In a robot's waist, two bearing plates and two motor brackets are stacked with gaps between them. Gears mesh correctly only if all four line up. This part joins them on one flank. Measure heights from the stack's middle, x from its centre line.

- Bearing plates: heights ±25.5 to ±29.5, edges x ±14.3, M2 threads at x ±12, height ±27.5.
- Motor brackets: edges x ±8.5 up to height ±20, M2 threads at x ±6.5, height ±17.3.
- All four edges lie in one plane. Each has a groove at x = 0, 4.03 mm wide and 2 mm deep, its flanks placed within 0.012 mm.
- Within 19 mm of mid-height, stay inside x ±8.7: a link swings past.
- Drive torques twist the stack with up to 0.45 N m, shared with the opposite flank 40 mm away.
- Volume: 10 a year.

Screws in clearance holes can't line up gears, so location and clamping are separated. A tongue 4 mm wide and 1 mm high runs the full 59 mm and enters all four grooves with a nominal 0.03 mm of play. Its flanks are held to 0.012 mm, like the grooves, and its edges are chamfered to start easily. Those limits alone would let a 4.024 mm tongue meet a 4.006 mm groove and jam, so the tongue's width must also be 4.00 mm at most.

I mill the plate from 6061-T6 aluminium: outline and steps from the outside, tongue from the inside. The middle is 17 mm wide, which keeps it 0.2 mm clear of the swinging link on each side. The ends widen to 28.6 mm to reach the bearing plates' screws.

The middle is 3 mm thick, and the ends step down to 1.5 mm over a 45° slope. Strength is no issue. The twist puts 0.45 / 0.04 = 11 N on each flank. At 27.5 mm that bends a 17 × 3 mm section with about 2 MPa.

The part in build123d (millimetres):

```python
"""Tie plate. Heights run along y, from the stack's middle; z = 0 is the plane of the four edges, and z points outward."""

from build123d import *

CLEAR = {1.6: 1.8, 2: 2.2}
LEAD_IN = 0.3
PLATE_Z = 25.5
PLATE_T = 4
PLATE_X = 14.3
PLATE_MID = PLATE_Z + PLATE_T / 2
PLATE_SCREW_X = 12
TIE_X, TIE_Z, TIE_T, BAR_T, TIE_SCREW_X, TIE_SCREW_Z = 8.5, 20, 3, 1.5, 6.5, 17.3
TONGUE_W = 4
TONGUE_H = 1
Z = Vector(0, 0, 1)
BELOW = (Align.CENTER, Align.CENTER, Align.MAX)
CUT = Mode.SUBTRACT


def across(x):
    """Sketch plane (y, z) at this x; extrudes toward +x."""
    return Plane.YZ.offset(x)


def facing(point, out, x_dir=None):
    return Location(Plane(origin=point, x_dir=x_dir, z_dir=out))


def contour(*corners):
    """A polygon through (u, v) or (u, v, corner radius)."""
    with BuildSketch() as sketch:
        area = sum(a[0] * b[1] - a[1] * b[0] for a, b in zip(corners, corners[1:] + corners[:1]))
        Polygon(*[c[:2] for c in (corners if area > 0 else corners[::-1])], align=None)
        for u, v, radius in (c for c in corners if len(c) == 3):
            fillet(sketch.vertices().sort_by_distance((u, v, 0))[0], radius)
    return sketch.sketch


def both_ways(*corners):
    """A contour that is symmetric about u = 0, from its corners on the side of +u."""
    return contour(*corners, *[(-c[0], *c[1:]) for c in corners[::-1]])


def block(xs, ys, zs, mode=Mode.ADD):
    with Locations((sum(xs) / 2, sum(ys) / 2, sum(zs) / 2)):
        Box(*[abs(b - a) for a, b in (xs, ys, zs)], mode=mode)


def drill(spots, out, d, depth):
    with Locations(*[facing(spot, out) for spot in spots]):
        Cylinder(d / 2, depth, align=BELOW, mode=CUT)


end, bar = PLATE_Z + PLATE_T, TIE_Z + TIE_T - BAR_T
with BuildPart() as tie:
    extrude(both_ways((PLATE_X, -end), (PLATE_X, -bar), (TIE_X, -bar, 1.6), (TIE_X, bar, 1.6), (PLATE_X, bar), (PLATE_X, end)), TIE_T)
    for s in (-1, 1):
        extrude(across(0) * contour((s * TIE_Z, TIE_T), (s * bar, BAR_T), (s * end, BAR_T), (s * end, TIE_T)), PLATE_X, both=True, mode=CUT)
        drill([(t * PLATE_SCREW_X, s * PLATE_MID, BAR_T) for t in (-1, 1)], Z, CLEAR[2], BAR_T)
        drill([(t * TIE_SCREW_X, s * TIE_SCREW_Z, TIE_T) for t in (-1, 1)], Z, CLEAR[2], TIE_T)
    block((-TONGUE_W / 2, TONGUE_W / 2), (-end, end), (-TONGUE_H, 0))
    chamfer(tie.faces().sort_by(Axis.Z)[0].edges(), LEAD_IN)

result = tie.part
```
